Join the last motor of a robot wrist to its reducer, in line, and keep the reducer's grease out of the motor. The motor is 40 mm square: Ø30 spigot (29.98 as made) 2.5 high, four M4 on Ø46, shaft Ø8 and 25 long, smooth for its first 12 mm and keyed beyond. The reducer is Ø70 (69.98 as made) with eight M3 screws on Ø64; its face is open inside Ø34. The two may be off centre by 0.02 mm at most. The whole drive slides into an Ø84 bore and rests on a ledge that is open inside Ø69. A ring in front clamps it there with four M3 screws on Ø77.5, at 45°, which run past the reducer into the ledge. Peak reaction torque 23 N m. A standard 8 × 16 × 4 shaft seal is at hand. 1,500 a year.

One disc, turned from 6061 bar, centres both units, which is how 0.02 mm is kept. The motor's spigot sits in a 29.99 mm bore on one face. On the other a rim 2.5 mm high surrounds the reducer at 69.99 mm. Seats of 30 and 70 mm would give each fit 0.02 mm of play, so each could add 0.01 off the axis. Together they would use up the whole 0.02, and the two seats are turned from opposite faces, so the disc would miss the limit by as much as the seats are out of line. At 29.99 and 69.99 mm each fit has 0.01 mm of play and adds at most 0.005, so the two add 0.01 together. The other 0.01 is left for the seats, which are held coaxial within Ø0.02. Either seat may be up to 0.01 mm smaller, where it just goes on, but no larger. That is a fine limit for turning, so every seat is gauged.

Between the faces the disc is 9 mm thick. That holds the spigot's seat and then the shaft seal, which ends 9 mm from the motor's face, still on the smooth part of the shaft. A 54 × 1.5 O-ring lies in a groove inside the reducer's screws. The motor's M4 threads stop short of the far face, so grease has no way through them.

The rim's outside is 83.96 mm, a close fit in the wrist, and the four clamping screws pass through it. Eight M3 at 2 kN and a friction of 0.15 hold 77 N m, against the 23 asked. The four clamping screws are the weaker joint: at the same load and friction they hold 46.5 N m, still twice what is asked.

The model, in FreeCAD:

```python
"""J6 adapter."""

import math
import FreeCAD as App
import Part
from FreeCAD import Vector

LEAD_IN = 0.5
PLAY = 0.04
SNUG = 0.01  # the seats of motor and reducer are this much under 30 and 70; limits +0 -0.01, coaxial within a diameter of 0.02
PITCH = {3: 0.5, 4: 0.7, 5: 0.8, 6: 1, 8: 1.25}
TAP_DRILL = {3: 2.5, 4: 3.3, 5: 4.2, 6: 5}
CLEAR = {3: 3.4, 4: 4.5, 5: 5.5, 6: 6.6, 12: 13.5}
MOTOR_100 = {"spigot": 30, "spigot_high": 2.5, "pcd": 46, "screw": 4, "shaft": 8}
SPIGOT_ROOM = 0.3
REGISTER = 2.5
GEAR_14 = {"pcd": 64, "count": 8, "screw": 3, "pilot": 70}
NOSE_BORE = 84
NOSE_PCD = 77.5
J6_ADAPTER = 9
SEALS = {"J2": (19, 35, 7), "J3": (14, 26, 5), "J6": (8, 16, 4), "Flange": (52, 62, 5)}
ORINGS = {"J2": (118, 1.5), "J3": (90, 1.5), "J6": (54, 1.5), "J2 output": (86, 1.5), "J3 output": (67, 1.5), "J6 output": (37.5, 0.8), "J2 flange": (79, 1.5), "J3 flange": (60, 1.5)}  # bore, cord
GROOVE, BLIND_TAP = {1.5: (2.1, 1.15), 0.8: (1.1, 0.62)}, {5: 8.2, 4: 6.2}  # wide and deep by cord; depth by thread


def polar(r, angle):
    return (r * math.cos(math.radians(angle)), r * math.sin(math.radians(angle)))


def ring(pcd, count, start=0):
    return [polar(pcd / 2, start + 360 * k / count) for k in range(count)]


def rod(d, point, start, end):
    return Part.makeCylinder(d / 2, end - start, Vector(*point, start))


def spun(points):
    """A solid of revolution about z from (r, z) points."""
    wire = Part.makePolygon([Vector(r, 0, z) for r, z in points + points[:1]])
    return Part.Face(wire).revolve(Vector(0, 0, 0), Vector(0, 0, 1), 360)


def stepped(steps, inside=False):
    """The (r, z) line of diameters (d, from, to) with rising z; each standing edge has a lead-in."""
    s, line = -1 if inside else 1, []
    for k, (d, z0, z1) in enumerate(steps):
        before, after = steps[k - 1] if k else None, steps[k + 1] if k + 1 < len(steps) else None
        first = not before or s * (d - before[0]) > 0
        last = not after or s * (d - after[0]) > 0
        line += [(d / 2 - s * LEAD_IN, z0), (d / 2, z0 + LEAD_IN)] if first else [(d / 2, z0)]
        line += [(d / 2, z1 - LEAD_IN), (d / 2 - s * LEAD_IN, z1)] if last else [(d / 2, z1)]
    return line


def pilot(d, depth, through):
    """Diameter and full depth of the drill that goes before a tap."""
    return TAP_DRILL[d], depth + (4 if through else 2) * PITCH[d]


def tapped(side, points, thread, top, depth, through=False):
    """The metal that tapped holes take away."""
    d, deep = pilot(thread, depth, through)
    if through:
        depth += 2 * PITCH[thread]
    hole = spun([(0, 0.5), (thread / 2, 0.5), (thread / 2, -depth), (d / 2, -depth), (d / 2, -deep), (0, -deep - d / 2 * math.tan(math.radians(20)))])
    if side == "-Z":
        hole.rotate(Vector(0, 0, 0), Vector(1, 0, 0), 180)
    return [hole.translated(Vector(*p, top)) for p in points]


NOSE_SCREWS = ring(NOSE_PCD, 4, 45)


def oring_groove(name, level):
    bore, cord = ORINGS[name]
    wide, deep = GROOVE[cord]
    return rod(bore + cord + wide, (0, 0), level - deep, level).cut(rod(bore + cord - wide, (0, 0), level - deep, level))


def shaft_way(joint, motor, thick):
    """The bores for the spigot of a 40, 60 or 80 frame servo motor, its shaft and the shaft seal, whose lip runs short of the keyway."""
    (_, seal_d, seal_wide), deep = SEALS[joint], motor["spigot_high"] + SPIGOT_ROOM
    return [(motor["spigot"] - SNUG, 0, deep), (motor["shaft"] + 4, deep, thick - seal_wide), (seal_d, thick - seal_wide, thick)]


# a rim centres it on the reducer; the motor's holes are blind, so no grease passes
top = J6_ADAPTER + REGISTER
outside = stepped([(NOSE_BORE - PLAY, 0, top)])
inside = stepped([*shaft_way("J6", MOTOR_100, J6_ADAPTER), (GEAR_14["pilot"] - SNUG, J6_ADAPTER, top)], True)
disc = spun(outside + inside[::-1])

# The J6 groove lies outside the motor's holes
cuts = [oring_groove("J6", J6_ADAPTER)]
cuts += [rod(CLEAR[3], p, 0, top) for p in NOSE_SCREWS]  # nose ring
cuts += tapped("+Z", ring(GEAR_14["pcd"], GEAR_14["count"]), GEAR_14["screw"], J6_ADAPTER, J6_ADAPTER, True)  # reducer
cuts += tapped("-Z", ring(MOTOR_100["pcd"], 4, 45), MOTOR_100["screw"], 0, BLIND_TAP[MOTOR_100["screw"]])  # motor

result = disc
for cut in cuts:
    result = result.cut(cut)
Part.show(result)
```
